- This pin hangs the whole hoist, and its load, from the yoke of the top hook.
- Datum: midway between the two side plates. The plates are 6 mm thick and lie from 24 to 30 mm on each side, with 18 mm holes.
- Between them the yoke fills 47 mm and has an 18 mm eye. It swings on the pin.
- Pull: 31.4 kN rated, 47 kN proof without set, 126 kN without breaking.
- Outside one plate a cover leaves a round recess, 23 mm across and 2.5 mm deep. Outside the other there are at least 6 mm of free depth, but no room beside the hole.
- The pin must not work out, and must come out when the cover on the recess side is off.
- 6,000 a year, used outdoors.

The recess under the cover can do the retaining: a low head, 21 mm across and 2.2 mm thick, is trapped there with 0.3 mm of play. No clip, thread or cross hole then weakens the pin.

The shank is one plain 17.8 mm diameter through both plates and the yoke, 0.2 mm under the holes. It runs 3 mm past the far plate, so the chamfered tip carries no load.

In double shear it sees 31,400/(2 × 249) = 63 MPa. Bending is worse. With the pull spread evenly over the yoke's 47 mm, the moment at four times the load is 958 N m. Over the plastic section modulus of 940 mm³ that is 1,020 MPa. This calls for 42CrMo4, hardened to about 38 HRC.

A headed, stepless pin is a natural cold-headed part: the head is upset from wire drawn to 17.7 mm, and the shank swells to 17.8 mm in the die and needs no cutting.

The model, in build123d:

```python
"""Top pin."""

from build123d import *

PLATE_T = 6
INNER_Z = 24
OUTER_Z = INNER_Z + PLATE_T
TOP_PIN_D = 18
TOP_PIN_END = OUTER_Z + 3
TOP_HEAD_D = 21
TOP_HEAD_T = 2.2


def outline(corners):
    """A face from corners (x, y) or (x, y, radius)."""
    with BuildSketch() as face:
        with BuildLine():
            Polyline([c[:2] for c in corners], close=True)
        make_face()
        for x, y, r in (c for c in corners if len(c) == 3):
            fillet(face.vertices().sort_by_distance((x, y, 0))[0], r)
    return face.sketch


TOP_PIN_R = TOP_PIN_D / 2 - 0.1
TOP_PIN_PROFILE = [(0, -OUTER_Z - TOP_HEAD_T), (TOP_HEAD_D / 2, -OUTER_Z - TOP_HEAD_T), (TOP_HEAD_D / 2, -OUTER_Z), (TOP_PIN_R, -OUTER_Z),
                   (TOP_PIN_R, TOP_PIN_END - 1.5), (TOP_PIN_R - 0.8, TOP_PIN_END), (0, TOP_PIN_END)]
profile = TOP_PIN_PROFILE

with BuildPart() as body:
    with BuildSketch(Plane.XZ):
        add(outline(profile))
    revolve()

result = body.part
```
